A slim universal joint has two pins that cross in a small steel block. This is the pin on the rod's side. Datum: the point where the axes cross.

- It turns in two PTFE-lined bushes of 10 mm bore, from 8.6 to 13.6 mm on either side. They sit in the ears of a fork 28 mm in diameter.
- Between them it passes through a 10 mm hole in the block, which is 16.8 mm wide.
- The other pin, 6 mm thick, must pass through its middle at right angles and keep it from sliding out. That pin should carry none of this pin's thrust.
- The fitter can reach only the pin's end when bringing the two holes into line.
- Peak thrust 5.1 kN, along the rod: always square to this pin, but square to the other only when the joint is straight; swing ±52°; no grease.
- Number a year: 300.

Dry bushes last only on a hard, smooth pin, so it is turned from 16MnCr5, case hardened and ground. The diameter is 9.97 mm, which lets it slide through the block and turn in the bushes. The length is 28 mm, the fork's own diameter.

The cross hole is 6.2 mm. It leaves 0.1 mm all round the 6 mm pin, which therefore locks this one without taking its thrust.

That hole is also the weakest section. The block bears on the pin over its whole 16.8 mm, so each half of its load lies about 6.9 mm inward of the bush's middle. Half the peak thrust then bends the pin with 2,550 × 6.9 = 17.6 N m, or about 280 MPa at the hole while the joint is straight.

But this pin turns with the block, so at 52° of swing most of the thrust points along the hole, where the section modulus is only 16.9 mm³ instead of 62.6. That share, 17.6 × sin 52° = 13.9 N m, makes about 820 MPa at the hole's edge, and the share across the hole adds about 110: 930 MPa in all. Only the hard case bears that. It must be 0.7 mm deep, in the hole as well, which is therefore drilled before hardening. The softer core then sees about 550 MPa, and yields at some 600, so little is in reserve. These sums leave out the notch that the hole makes, and a tenth more is enough to make the core yield. As drawn, the pin therefore misses its peak thrust at full swing.

Its middle must be ground down to 9.9 mm over a length of 8.8 mm, so that the block bears only on the 4 mm at either end. Each half of the load then lies 4.7 mm from the bush's middle, and the bending falls to 2,550 × 4.7 = 12.0 N m. With the same case, that makes about 660 MPa at the hole's edge and 380 in the core, which leaves room for the notch.

One end has a slot, 2.5 mm wide and 1 mm deep, parallel to the cross hole. A screwdriver in it turns the hole into line, and shows where it points.

The part in CadQuery (millimetres):

```python
"""Thick pin."""

import cadquery as cq

LEAD_IN = 0.5  # chamfer of bores, spigots and shaft ends
THICK_PIN = 10
THIN_PIN = 6
PIN_L = 28
PIN_PLAY = 0.03
PIN_SLOT = (2.5, 1)

THIN_PIN_HOLE = THIN_PIN + 0.2

pin = cq.Workplane("XY").cylinder(PIN_L, (THICK_PIN - PIN_PLAY) / 2).edges("%CIRCLE").chamfer(LEAD_IN)
pin = pin.cut(cq.Workplane("XZ").circle(THIN_PIN_HOLE / 2).extrude(THICK_PIN / 2, both=True))
pin = pin.cut(
    cq.Workplane("XY", origin=(0, 0, PIN_L / 2)).rect(PIN_SLOT[0], THICK_PIN).extrude(-PIN_SLOT[1])
)

result = pin
```
